Two of these carry a tilting feed box on its hinge, and also stop it when it has opened by 60°; that makes 600 a year. Seen along the hinge's axis, the box's steel collar has its upright outer face 22 mm inboard of the axis, from 0 to 60 mm above it, and the fixed chamber's face lies in the same plane below the axis. Each lug holds the M10 thread, 16 mm long, of a shoulder screw on the axis, and at full opening the box leans on both stops together with an estimated 70 N m.

One flat piece can be both hinge arm and stop, so I laser-cut the whole outline from 15 mm S235, which welds readily to the collar. The thickness gives the M10 screw one and a half diameters of thread. The two threads are tapped in line after welding, because the seams would pull them out of line.

The back edge lies against the collar from 3 to 52 mm above the axis, for a long seam. Below it, the corner is cut back, and swings past the chamber's face with about 0.7 mm to spare.

The heel is a straight edge 22 mm from the axis, set at 60°. At full opening it lies flat on the chamber, from 4 to 30 mm below the axis. Half of 70 N m at a mean lever of 17 mm is 2.1 kN, or 5 MPa on 26 × 15 mm.

The part in FreeCAD (millimetres):

```python
"""Collar lug. Its heel meets the fixed chamber when the feed box is open."""

from math import cos, radians, sin

import FreeCAD as App
import Part
from FreeCAD import Vector

PIVOT_OUT = 22
PIVOT_THREAD = 10
BOX_TILT = 60
BOX_LUG_T = 15
BOX_LUG, BOX_HEEL = [(22, -22), (22, 5), (-8, 52), (-PIVOT_OUT, 52), (-PIVOT_OUT, 3), (-20, -6), (-14, -15.5)], (4, 30)


def polar(radius, angle):
    return radius * cos(radians(angle)), radius * sin(radians(angle))


(u, v), (du, dv) = polar(-PIVOT_OUT, BOX_TILT), polar(1, BOX_TILT - 90)
heel = [(u + d * du, v + d * dv) for d in BOX_HEEL]
points = [Vector(-BOX_LUG_T / 2, y, z) for y, z in BOX_LUG + heel]
lug = Part.Face(Part.makePolygon(points + points[:1])).extrude(Vector(BOX_LUG_T, 0, 0))
pivot = Part.makeCylinder(PIVOT_THREAD / 2, BOX_LUG_T + 2, Vector(-BOX_LUG_T / 2 - 1, 0, 0), Vector(1, 0, 0))

result = lug.cut(pivot)
Part.show(result)
```
